The middle of a delivery robot's front sensor band closes the gap between the plastic tub and the metal frame above it, and aims two cameras. Its datum is the foremost point of the tub's rim, which curves back at 1,150 mm radius. The frame lies 70 mm above, sealed by a 3 mm wide sponge tape, with M4 screws 15 mm behind the datum and 70 mm to each side. A depth camera, 90 x 25 x 25 mm with round ends, looks ahead and 12 degrees down from 50 mm above the rim; it has two M3 threads 45 mm apart in its back, and its plug between them. A fisheye camera sits 100 mm to the left and 44 mm up, with a 14 mm lens, a 1.5 mm O-ring, a lock ring 15.8 mm across and 2 mm long that pushes the O-ring home and keeps it there, and two screw ears 36 mm apart. The corner sections of the band join 150 mm to each side. It faces rain and knocks; 80 a year.

Two cameras at different angles, a curved face and a flange turned inward would need a mould with several slides. For 80 a year I print it in PA12 powder and paint it.

Above the thicker lower lip, the wall is about 3.2 mm. The lip's edge laps 7 mm over the tub's rim, with a 1 mm gap for sealant. A 3 mm flange on top has a groove for the sponge tape, and two 13 mm bosses take threaded inserts.

The depth camera sits in a closed pocket, 91 x 26 mm and 24 mm deep. Its screws and plug pass through the pocket's floor, where a recess 1 mm deep squeezes a gasket. The floor of the scoop in front slopes down and outward, so that water runs out.

The fisheye lens comes in from behind. Its O-ring seat is 16.4 mm, too tight to push a free ring into, so an 18 degree lead-in opens to 17.7 mm, wider than the ring's 17 mm.

The part in build123d (millimetres):

```python
"""Front mask middle: the middle section of the band's front.

The origin is on the floor amid the robot's wheels, with x to the rear, y to the right and z up; the brief's datum is at (-358, 0, 611).
"""

import functools
import math
from build123d import *

SIDES = (-1, 1)  # left, right
CORNERS = [(end, side) for end in (-1, 1) for side in SIDES]
CLEAR = {3: 3.4, 4: 4.5, 5: 5.5, 6: 6.6, 8: 9}  # ISO 273 medium
LEAD_IN = 0.4
GROOVE_W = 2
GROOVE_DEPTH = 1.2
GASKET = 1
SPONGE = 1.5 * GASKET
PANEL_HOLE = 22.3
NOSE_X, TAIL_X, HALF_W, WIDEST_X = -358, 377, 308, 40
NOSE_R, TAIL_R, SIDE_R, CORNER_R = 1150, 850, 3000, 105
TUB_TOP = 611
WALL = 3
LAMP_T = 8
BAND_Z, FRAME_Z = 604, 681
MASK_ROWS = [(BAND_Z, -4.5), (607, -6.5), (619, -6.5), (630, 1), (FRAME_Z, 5)]
MASK_EDGE_ROWS = [*MASK_ROWS[:3], (FRAME_Z, -2)]
BAND_JOINT = 1  # filled with sealant, round the tub's rim
BAND_ROOM = [(BAND_Z - 1, -BAND_JOINT), (614, -BAND_JOINT), (628, 4), (FRAME_Z - WALL, 8)]
REAR_ROOM = BAND_ROOM[:2] + [(z, inset + 1) for z, inset in BAND_ROOM[2:]]  # the rear mask is thicker, for a blow on the stop button
FRONT_MASK_X, REAR_MASK_X, MASK_EDGE, MASK_BEVEL, MASK_CORNER = -68, 235, 24, 12, 6
FRONT_JOINT_Y, REAR_JOINT_Y = 150, 100  # the masks are printed in three sections
DEPTH_W, DEPTH_H, DEPTH_T, DEPTH_HOLES = 90, 25, 25, 45  # two M3 holes 45 apart, as on a D435
DEPTH_PROUD, SURROUND_W, SURROUND_H = 5, 5, 4
CORNER_CAMERA, CORNER_YAW, CORNER_TILT = (-292, 254, 657), 132, 20
POD_X, POD_Z, POD_SIZE, POD_PROUD, LENS_L = -157, 645, 57, 19, 12
LENS_D, BEZEL_D, BEZEL_H = 14, 38, 2
DEPTH_GASKET, DEPTH_PLUG = (34, 20), (16, 10)
CAMERA_EARS = 36
RING_LEAD_L, RING_LEAD_ANGLE = 2, 18  # lead-in of the lenses' O-rings, ISO 3601-2
TAIL_LAMP_W, TAIL_LAMP_H = 66, 26
STOP_WELL = 14
UP = (0, 0, 1)
ON_BASE = (Align.CENTER, Align.CENTER, Align.MIN)
HANGING = (Align.CENTER, Align.CENTER, Align.MAX)


def facing(point, yaw, tilt=0):
    """A seat on the body: z looks outward and down by tilt, x is level."""
    return Pos(point) * Rot(Z=yaw + 90) * Rot(X=90 + tilt)


def on_end(end, y, z, inset, tilt=0):
    apex, radius = (NOSE_X, NOSE_R) if end < 0 else (TAIL_X, TAIL_R)
    out = end * math.sqrt((radius - inset) ** 2 - y**2)
    return facing((apex - end * radius + out, y, z), math.degrees(math.atan2(y, out)), tilt)


def on_side(side, x, z, inset):
    out = side * math.sqrt((SIDE_R - inset) ** 2 - (x - WIDEST_X) ** 2)
    return facing((x, side * (HALF_W - SIDE_R) + out, z), math.degrees(math.atan2(out, x - WIDEST_X)))


def pattern(length, width):
    return sorted({(i * length / 2, k * width / 2) for i, k in CORNERS})


DEPTH_SEATS = [on_end(-1, 0, 661, 3, 12)] + [facing((CORNER_CAMERA[0], side * CORNER_CAMERA[1], CORNER_CAMERA[2]), side * CORNER_YAW, CORNER_TILT) for side in SIDES]
POD_SEATS = [on_side(side, POD_X, POD_Z, -POD_PROUD) for side in SIDES]
FRONT_CAMERA_SEAT = on_end(-1, -100, 655, 2)
REAR_CAMERA_SEAT, STOP_SEAT, SPEAKER_SEAT = on_end(1, 0, 652, -3), on_end(1, -60, 650, -3), on_end(1, 60, 650, REAR_ROOM[-1][1])
TAIL_SEATS = [on_end(1, side * 158, 654, 1) for side in SIDES]
BOSS_INSET, BOSS_D, FRAME_TAPE_INSET, FRAME_TAPE_W = 13, 13, 6.2, 3
FRONT_BOSSES = [seat.position for s in SIDES for seat in (on_end(-1, s * 70, FRAME_Z, BOSS_INSET), on_end(-1, s * 182, FRAME_Z, BOSS_INSET), on_side(s, -105, FRAME_Z, BOSS_INSET))]
REAR_BOSSES = [seat.position for s in SIDES for seat in (on_end(1, s * 91, FRAME_Z, BOSS_INSET), on_end(1, s * 112, FRAME_Z, BOSS_INSET), on_side(s, 246, FRAME_Z, BOSS_INSET))]


def turned(*outline, edge=LEAD_IN):
    """A body revolved about z from (diameter, z) corners, listed outward and up; square outer corners are chamfered."""
    points = [Vector(d / 2, z) for d, z in outline]
    legs = [(b, b - a, c - b) for a, b, c in zip(points[-1:] + points, points, points[1:] + points[:1])]
    broken = [b for b, u, v in legs if b.X > 0 and u.cross(v).Z > 0 and abs(u.dot(v)) < 1e-6 and min(u.length, v.length) > edge]
    with BuildPart() as body:
        with BuildSketch(Plane.XZ) as half:
            Polygon(*points, align=None)
            if edge:
                chamfer([v for v in half.vertices() if Vector(v) in broken], edge)
        revolve(axis=Axis.Z)
    return body.part


def ring(bore, outside, length, edge=0, start=0):
    return turned((bore, start), (outside, start), (outside, start + length), (bore, start + length), edge=edge)


def circles(diameter, points):
    with BuildSketch() as sketch:
        with Locations(*points):
            Circle(diameter / 2)
    return sketch.sketch


@functools.cache
def plan(inset, side_inset=None):
    """The body's outline from above, set in by so much."""
    side_inset = inset if side_inset is None else side_inset
    with BuildSketch() as outline:
        with Locations((NOSE_X + NOSE_R, 0)):
            Circle(NOSE_R - inset)
        with Locations(Location((TAIL_X - TAIL_R, 0), 180)):
            Circle(TAIL_R - inset, mode=Mode.INTERSECT)
        for side in SIDES:
            with Locations((WIDEST_X, side * (HALF_W - SIDE_R))):
                Circle(SIDE_R - side_inset, mode=Mode.INTERSECT)
        fillet(outline.vertices(), CORNER_R - (inset + side_inset) / 2)
    return outline.sketch


def stack(rows):
    """A body lofted through the plan at each (height, set-in)."""
    with BuildPart() as body:
        loft([Pos(Z=z) * plan(*insets) for z, *insets in rows], ruled=True)
    return body.part


def zone(x0=-500, x1=500, y0=-500, y1=500, z0=0, z1=1000):
    (x0, x1), (y0, y1) = sorted((x0, x1)), sorted((y0, y1))
    return Solid.make_box(x1 - x0, y1 - y0, z1 - z0, Plane((x0, y0, z0)))


def frame_outline(inset):
    """The plan, cut back over both corner cameras."""
    with BuildSketch() as outline:
        add(plan(inset))
        for side in SIDES:
            with Locations(Location((CORNER_CAMERA[0], side * CORNER_CAMERA[1]), side * CORNER_YAW) * Pos(6 - inset, 0)):
                Rectangle(40, 160, align=(Align.MIN, Align.CENTER), mode=Mode.SUBTRACT)
    return outline.sketch


def tape_track(play=0):
    return frame_outline(FRAME_TAPE_INSET - play) - frame_outline(FRAME_TAPE_INSET + FRAME_TAPE_W + play)


def flange_room():
    """The opening within the band's flange."""
    return extrude(Pos(Z=BAND_Z) * frame_outline(BOSS_INSET + 1), amount=100, dir=UP, mode=Mode.PRIVATE)


def tape_groove():
    return extrude(Pos(Z=FRAME_Z - GASKET) * tape_track(0.2), amount=SPONGE, dir=UP, mode=Mode.PRIVATE)


def band_shell(outer, bosses, room=BAND_ROOM):
    """Hollows a length of the band: it laps over the tub below, and has a flange with screw bosses above."""
    with BuildPart() as shell:
        add(outer)
        add(stack(room), mode=Mode.SUBTRACT)
        add(flange_room(), mode=Mode.SUBTRACT)
        with Locations(*bosses):
            Cylinder(BOSS_D / 2, 10, align=HANGING)
            Cylinder(2.5, 8.5, align=HANGING, mode=Mode.SUBTRACT)
        add(tape_groove(), mode=Mode.SUBTRACT)
    return shell.part


def mask_border(x, end):
    """The raised border at both ends of a mask, bevelled down to its face and round at its lower corner."""
    inner = x + end * MASK_EDGE
    foot = on_side(1, inner, 0, MASK_ROWS[-1][1] - 1).position.Y
    with BuildPart() as bevel:
        with BuildSketch(Plane.XY.offset(MASK_ROWS[2][0] + 1)):
            Polygon((inner, foot), (inner, foot + MASK_BEVEL), (inner - end * MASK_BEVEL, foot + MASK_BEVEL), align=None)
        extrude(amount=FRAME_Z - BAND_Z, dir=UP)
        mirror(about=Plane.XZ)
        add(stack(MASK_ROWS), mode=Mode.SUBTRACT)
    with BuildPart() as border:
        add(zone(x, inner, z0=BAND_Z))
        fillet(border.edges().filter_by(Axis.Y).sort_by_distance((x, 0, BAND_Z))[0], MASK_CORNER)
        add(stack(MASK_EDGE_ROWS), mode=Mode.INTERSECT)
        add(bevel.part, mode=Mode.SUBTRACT)
    return border.part


def camera_room():
    """Lens cone, lens bore with the seat of its O-ring and a lead-in wider than the free ring, the camera's room and its two pilot holes."""
    bore, seat, start = LENS_D + 0.6, LENS_D + 2 * GROOVE_DEPTH, RING_LEAD_L - LENS_L
    mouth = seat + 2 * RING_LEAD_L * math.tan(math.radians(RING_LEAD_ANGLE))
    with BuildPart() as room:
        add(turned((0, -LENS_L), (mouth, -LENS_L), (seat, start), (seat, start + GROOVE_W), (bore, start + GROOVE_W), (bore, -4), (28, 0), (28, 4), (0, 4), edge=0))
        with BuildSketch(Plane.XY.offset(-LENS_L)):
            RectangleRounded(CAMERA_EARS + 9, 27, 3)
        extrude(amount=-22)
        with BuildSketch(Plane.XY.offset(-LENS_L)):
            add(circles(2.3, pattern(CAMERA_EARS, 0)))
        extrude(amount=8.5)
    return room.part


@functools.cache
def front_mask():
    face = stack(MASK_ROWS) & zone(x1=FRONT_MASK_X - MASK_EDGE)
    edge = mask_border(FRONT_MASK_X, -1)
    with BuildPart() as backing:
        with BuildSketch(*[Plane(seat).offset(-DEPTH_T - WALL) for seat in DEPTH_SEATS]):
            SlotOverall(DEPTH_W + 7, DEPTH_H + 7)
        extrude(amount=DEPTH_T)
        with BuildSketch(*[Plane(seat).offset(-8) for seat in DEPTH_SEATS]):
            with Locations((0, 5)):
                RectangleRounded(DEPTH_W + 40, 82, 12)
        extrude(amount=50)
        with BuildSketch(Plane(FRONT_CAMERA_SEAT).offset(-LENS_L)):
            RectangleRounded(CAMERA_EARS + 8, 34, 6)
        extrude(amount=LENS_L + 3)
        add(stack([(z, inset + 1) for z, inset in [(TUB_TOP + 4, MASK_ROWS[2][1]), *MASK_ROWS[2:]]]), mode=Mode.INTERSECT)
    with BuildPart() as pod:
        with BuildSketch():
            RectangleRounded(POD_SIZE, POD_SIZE, 22)
        extrude(amount=-POD_PROUD - 8)
        fillet(pod.edges().group_by(Axis.Z)[-1], 7)
    with BuildPart() as surround:
        with BuildSketch(Plane.XY.offset(SURROUND_H - DEPTH_PROUD)):
            SlotOverall(DEPTH_W + 2 * SURROUND_W, DEPTH_H + 2 * SURROUND_W)
        extrude(amount=-SURROUND_H - 1)
        fillet(surround.edges().group_by(Axis.Z)[-1], 3)
    with BuildPart() as mask:
        add(band_shell(face + edge + [seat * pod.part for seat in POD_SEATS], FRONT_BOSSES))
        add(backing.part)
        with Locations(FRONT_CAMERA_SEAT, *POD_SEATS):
            add(turned((0, -3), (BEZEL_D, -3), (BEZEL_D, BEZEL_H - 1), (BEZEL_D - 2, BEZEL_H), (0, BEZEL_H), edge=0))
        for seat in DEPTH_SEATS:
            for out, flare in ((-DEPTH_PROUD, 3), (45, 20.5)):
                with BuildSketch(Plane(seat).offset(out)):
                    with Locations((0, 25)):
                        RectangleRounded(DEPTH_W + 3 * flare, DEPTH_H + 50 + 2 * flare, DEPTH_H / 2 + flare)
            loft(ruled=True, mode=Mode.SUBTRACT)
            add(seat * surround.part)
            with BuildSketch(Plane(seat)):
                SlotOverall(DEPTH_W + 1, DEPTH_H + 1)
            extrude(amount=-DEPTH_T, mode=Mode.SUBTRACT)
            with BuildSketch(Plane(seat)):
                add(circles(CLEAR[3], pattern(DEPTH_HOLES, 0)))
                SlotOverall(*DEPTH_PLUG)
            extrude(amount=-DEPTH_T - WALL, mode=Mode.SUBTRACT)
            with BuildSketch(Plane(seat)):
                SlotOverall(*[size + 0.6 for size in DEPTH_GASKET])
            extrude(amount=-DEPTH_T - GASKET, mode=Mode.SUBTRACT)
        with Locations(FRONT_CAMERA_SEAT, *POD_SEATS):
            add(camera_room(), mode=Mode.SUBTRACT)
        add(tape_groove(), mode=Mode.SUBTRACT)
    return mask.part


@functools.cache
def rear_mask():
    face = stack(MASK_ROWS) & zone(x0=REAR_MASK_X + MASK_EDGE)
    edge = mask_border(REAR_MASK_X, 1)
    middle = zone(x0=0, y0=-REAR_JOINT_Y, y1=REAR_JOINT_Y)
    with BuildPart() as mask:
        add(band_shell(face - middle + edge + (stack(MASK_EDGE_ROWS) & middle), REAR_BOSSES, REAR_ROOM))
        with BuildSketch(*[Plane(seat) for seat in TAIL_SEATS]):
            RectangleRounded(TAIL_LAMP_W + 6, TAIL_LAMP_H + 6, 6)
        extrude(amount=-LAMP_T - WALL)
        with BuildSketch(*[Plane(seat) for seat in TAIL_SEATS]):
            RectangleRounded(TAIL_LAMP_W + 0.6, TAIL_LAMP_H + 0.6, 2)
        extrude(amount=-LAMP_T, mode=Mode.SUBTRACT)
        with Locations(*TAIL_SEATS):
            Cylinder(3, 30, mode=Mode.SUBTRACT)
        with BuildSketch(Plane(REAR_CAMERA_SEAT).offset(-LENS_L)):
            RectangleRounded(CAMERA_EARS + 8, 34, 6)
        extrude(amount=LENS_L / 2)
        with Locations(REAR_CAMERA_SEAT):
            add(camera_room(), mode=Mode.SUBTRACT)
        with Locations(STOP_SEAT):
            add(ring(0, 50, STOP_WELL, start=-STOP_WELL - WALL))
            Cylinder(22, 2 * STOP_WELL, mode=Mode.SUBTRACT)
            Cylinder(PANEL_HOLE / 2, 50, mode=Mode.SUBTRACT)
        with Locations(SPEAKER_SEAT):
            Cylinder(22, 6, align=ON_BASE)
            Cylinder(16, 8, align=ON_BASE, mode=Mode.SUBTRACT)
            with GridLocations(0, 5, 1, 5):
                Box(20, 2, 40, mode=Mode.SUBTRACT)
    return mask.part


end = -1
side = 0

joint = FRONT_JOINT_Y if end < 0 else REAR_JOINT_Y
with BuildPart() as section:
    add(front_mask() if end < 0 else rear_mask())
    add(zone(y0=side * joint, y1=side * 500) if side else zone(y0=-joint, y1=joint), mode=Mode.INTERSECT)

result = section.part
```
